Please design the terminal at the lower end of a platen's stem, where cooling water and RF bias (13.56 MHz, 600 W) enter. It is live, and sits in an earthed box.

Datum is the centre of the stem's lower end face, z upward:

- Stem: aluminium, 12 mm in diameter, but 9.55 mm over its last 8.2 mm. Two 3 mm water bores lie at x ±2 mm.
- RF pin: sprung, 5 mm in diameter, from -y, at z -14 mm. Its tip reaches y -9 mm.
- Water: two G1/8 fittings, 14 mm across flats. They leave toward +y through a window in the box, x ±16, z -33.5 to +4.5 mm.
- Box, inside: x ±29, y -28 to +24, z -68 to +30 mm. Four M5 screw heads hang from its roof down to z +25 mm, on a 50 mm circle at 45°. An M10 head stands in the middle of its floor, up to z -58 mm.

The stem is lowered through a 14.2 mm bore before the terminal goes on, and is drawn out the same way for service. Water at 5.17 bar pushes the terminal off with 0.517 x 113 mm² = 58 N. We make 12 machines a year, each with one.

The stem must pass a 14.2 mm bore, so this terminal has to come off. It is a 32 x 32 x 53 mm block that slides onto the stem. An M6 set screw holds it against the 58 N and presses the stem to the socket's wall for contact.

The block is milled from aluminium 6061, like the stem. Brass C360 cuts more cleanly in small threads and deep holes, but the cooling water wets the stem where it touches the block. There brass or silver would corrode the stem, in a wall only 1.3 mm thick and at the O-ring's seat. Water that suits the stem now suits the block too.

RF current runs in the surface, so the block is silvered, but only where it stays dry: outside, in the RF pin's hole, and in the socket's upper 13 mm. These end 0.8 mm above the O-ring when the water has pushed it up to the shoulder of the stem's neck. All else is masked before plating: the rest of the socket, the water bores, the threads, and a spot 16 mm wide round each port, where the fitting seals.

The socket is 12 mm wide and 16 mm deep, then 9.6 mm wide to 22 mm. Round the stem's neck this leaves a 1.2 mm gap, which squeezes an O-ring of 1.5 mm cord.

Two 3.5 mm bores lead the water down to the ports. These lie 10 mm apart across and 15 mm in height, so 18 mm from centre to centre. Fittings 16 mm over their corners would collide if they sat side by side. A 5 mm hole, 10 mm deep, receives the RF pin. To the sides of the box at least 10 mm of air remains. Above the block it is 8 mm to the roof, but only 3 mm to the screw heads. Air stands about 3 kV per millimetre, so 9 kV here, and a 600 W bias brings the order of 1 kV.

The model, in CadQuery:

```python
"""Feed block. Sits on the stem's lower end: a water port for each bore, and the socket for the RF pin.

z = 0 is the block's top face, 22 mm above the brief's datum.
Aluminium 6061. Silver goes on the outside, in the RF pin's hole and in the socket down to z = -13;
the threads, the fittings' seats and all that the water wets stay bare.
"""

import math
import cadquery as cq

G_EIGHTH = (9.73, 0.907)
FEED_YS = (-18, 14)
FEED_PORTS = [(-5, -29), (5, -44)]
FEED_SCREW_Z = -6.5
FEED_PIN_Z = -36
STEM_D = 12
STEM_NECK = (9.55, 8.2)
STEM_SOCKETS = (22, 6)


def drill(d, a, b, at):
    """A round cutter along Y, from a to b."""
    return cq.Workplane("XZ", origin=(0, a, 0)).pushPoints(at).circle(d / 2).extrude(a - b)


def tap(thread, a, b, at):
    """A blind thread from the face at a to b, and the core hole under it; thread is diameter and pitch."""
    d, pitch = thread
    core_end = b + math.copysign(math.ceil(2 * pitch), b - a)
    return drill(d, a, b, at).union(drill(core_size(d, pitch), a, core_end, at))


def core_size(d, pitch):
    return round(d - pitch, 1)


part = (
    cq.Workplane("XY", origin=(0, sum(FEED_YS) / 2, -53))
    .rect(32, FEED_YS[1] - FEED_YS[0])
    .extrude(53)
    .edges("|Z")
    .fillet(3)
    .cut(cq.Workplane("XY").circle(STEM_D / 2).extrude(-16))
    .cut(cq.Workplane("XY").circle((STEM_NECK[0] + 0.05) / 2).extrude(-STEM_SOCKETS[0]))
)

for x, z in FEED_PORTS:
    part = (
        part.cut(cq.Workplane("XY").center(x / 2, 0).circle(3.5 / 2).extrude(z))
        .cut(tap(G_EIGHTH, FEED_YS[1], FEED_YS[1] - 8, [(x, z)]))
        .cut(drill(7, FEED_YS[1], -2, [(x, z)]))
    )

part = part.cut(drill(6, FEED_YS[0], 0, [(0, FEED_SCREW_Z)])).cut(
    drill(5, FEED_YS[0], FEED_YS[0] + 10, [(0, FEED_PIN_Z)])
)

result = part
```
